One piece takes the belt's drive to the sweeping roller of a robot vacuum cleaner and carries that end of the roller. From its outer face, a belt of 1.5 mm pitch, 4 mm wide, runs at 1.2 to 5.2 mm; a ball bearing of 8 mm bore and 5 mm width begins at 5.6 mm; and the roller's socket, 5.7 mm square and 6.5 mm deep, opens at 12.1 mm, with a lead-in that narrows from 6.3 mm square over the first 0.5 mm. The motor's 14-tooth pulley turns at 4,300 rpm and the roller should turn at 1,200. The customer tilts the roller by 7° to lift it off. Torque is 0.045 N m, or 0.18 N m in a jam. The belt's cover leaves a radius of 13.4 mm. 60,000 a year.

14 × 4,300 / 1,200 gives 50 teeth. I mould pulley, journal and drive square as one piece in acetal, so no joint has to carry the torque between them.

A single flange of 25.4 mm, 0.9 mm thick, guides the belt on the outer side and clears the cover. The journal is 8.04 mm, a light press in the bearing, behind a 9.6 mm shoulder that sets its place.

The drive is a 5.5 mm square with 0.2 mm of play in its socket. Its first 3.2 mm have nearly straight flanks, and the 2.2 mm of them that lie beyond the socket's lead-in take the torque. The last 2 mm taper by 14° a side, so the roller can tilt without binding. At 0.18 N m the square sees 180 / (0.208 × 5.5³) = 5.2 MPa. A 3.2 mm core hole from the outer face and a ring-shaped recess behind the teeth keep the web, rim, hub and journal between 1.8 and 3.3 mm. The hole stops short of the square, which stays solid. At 5.5 mm it is the thickest section and its flanks can sink, so measure them on the first mouldings.

The part in CadQuery (millimetres):

```python
"""Roller pulley."""

from math import pi, radians, tan
import cadquery as cq

DRAFT, DEEP = 1, 0.6                     # degrees; DEEP on the square's driving flanks
BELT_PITCH = 1.5
BELT_TEETH = 50

PULLEY_R = BELT_TEETH * BELT_PITCH / pi / 2 - 0.15

DRIVE_SQUARE = 5.5
SQUARE_LAND = 3.2
ROLLER_TILT = 7


def plane_at(z):
    return cq.Workplane("XY", origin=(0, 0, z))


# flange and toothed rim
flange = plane_at(0).circle(PULLEY_R + 0.9).extrude(0.9)
grooves = plane_at(0.9).polarArray(PULLEY_R - 0.1, 0, 360, BELT_TEETH).circle(0.85 / 2).extrude(4.4)
rim = plane_at(0.9).circle(PULLEY_R).extrude(4.4).cut(grooves)

# annular pocket between rim and hub, narrowing towards its floor
inset = (5.3 - 1.8) * tan(radians(DRAFT))
recess = (
    cq.Workplane("XZ")
    .polyline([(9.6 / 2, 5.3), (19 / 2, 5.3), (19 / 2 - inset, 1.8), (9.6 / 2 + inset, 1.8)])
    .close()
    .revolve(360, (0, 0, 0), (0, 1, 0))
)

# hub, journal and drive square with its tapered tip
hub = plane_at(5.3).circle(9.6 / 2).extrude(0.3)
journal = plane_at(5.6).circle(8.04 / 2).extrude(6)
square = plane_at(11.6).rect(DRIVE_SQUARE, DRIVE_SQUARE).extrude(SQUARE_LAND, taper=DEEP)
tip = (
    plane_at(11.6 + SQUARE_LAND)
    .rect(DRIVE_SQUARE - 0.07, DRIVE_SQUARE - 0.07)
    .extrude(16.8 - 11.6 - SQUARE_LAND, taper=2 * ROLLER_TILT)
)

bore = plane_at(0).circle(3.2 / 2).extrude(11, taper=DRAFT)

result = (
    flange.union(rim)
    .cut(recess)
    .union(hub)
    .union(journal)
    .union(square)
    .union(tip)
    .cut(bore)
)
```
